- Sets a steel post, which carries a cable chain and a plug, off the back of a robot's head plate.
- The gap between plate and post is 30 mm; it lines the chain up with the arm.
- Datum: the spacer's centre on the head plate. Two M6 screws pass from the post into the plate, 11 mm above and below it.
- The plate's upper edge is 23 mm above the datum. A rubber buffer strikes the plate, its barrel starting 28 mm below.
- Load: about 5 kg of post, chain, cables and plug, centred some 400 mm higher, shaken at 16 m/s² in the screws' direction.
- One for each robot, so 150 a year.

The shaking tries to tip the post with 5 x 16 x 0.4 = 32 N m, so the spacer should be tall rather than wide. At 40 mm it stays 3 mm below the plate's edge and 8 mm clear of the buffer at rest. The upper screw, 31 mm from the lower edge, then sees about 1 kN, little for an M6.

A hard stop sets the limit to its length. Squeezed by its full 20 mm stroke, the buffer's barrel swells from 47 to about 60 mm across, which leaves about 2 mm to the spacer's sawn end. A spacer of 44 mm would fit under the plate's edge too, but the swollen barrel would rub on it.

Since the gap is 30 mm, 30 mm square aluminium bar fits as it comes: the bar's own faces set the distance, and only the length is sawn. Two 6.6 mm holes, 22 mm apart, go straight through.

A solid block also keeps the long screws from bending, which two loose sleeves would not do as well. It is left bare.

The model, in CadQuery:

```python
"""Post spacer.

The origin is the spacer's centre on the head plate; x points up the robot, and z from the plate to the post.
"""

import cadquery as cq

CLEAR = {3: 3.4, 4: 4.5, 5: 5.5, 6: 6.6, 8: 9, 10: 11, 16: 17.5, 20: 22}
KICK_NOSE = 250
ARM_Y = 400
ARM_D = 70
POST_SPACER_W = 30
POST_SPACER_H = 40  # leaves about 2 to the buffer, swollen at its full stroke
POST_SCREW_PITCH = 22
CHAIN = {"Traverse": (100, 44, 105, 6, 8, 16, "open"), "Power": (112, 36, 119, 8, 7, 5, "closed"),
         "Signal": (75, 36, 119, 8, 7, 5, "open"), "Vertical": (75, 35, 90, 7, 16, 4, "divided")}


def chain_outside(name):
    return CHAIN[name][2] + CHAIN[name][1] / 2


LIFT_LOOP_Y = ARM_Y + ARM_D / 2 - chain_outside("Vertical")
POST_GAP = KICK_NOSE - LIFT_LOOP_Y + chain_outside("Vertical")
POST_HOLES = [(side * POST_SCREW_PITCH / 2, 0) for side in (-1, 1)]

spacer = (
    cq.Workplane("XY")
    .box(POST_SPACER_H, POST_SPACER_W, POST_GAP, centered=(True, True, False))
    .faces(">Z")
    .workplane(origin=(0, 0, POST_GAP))
    .pushPoints(POST_HOLES)
    .hole(CLEAR[6])
)

result = spacer
```
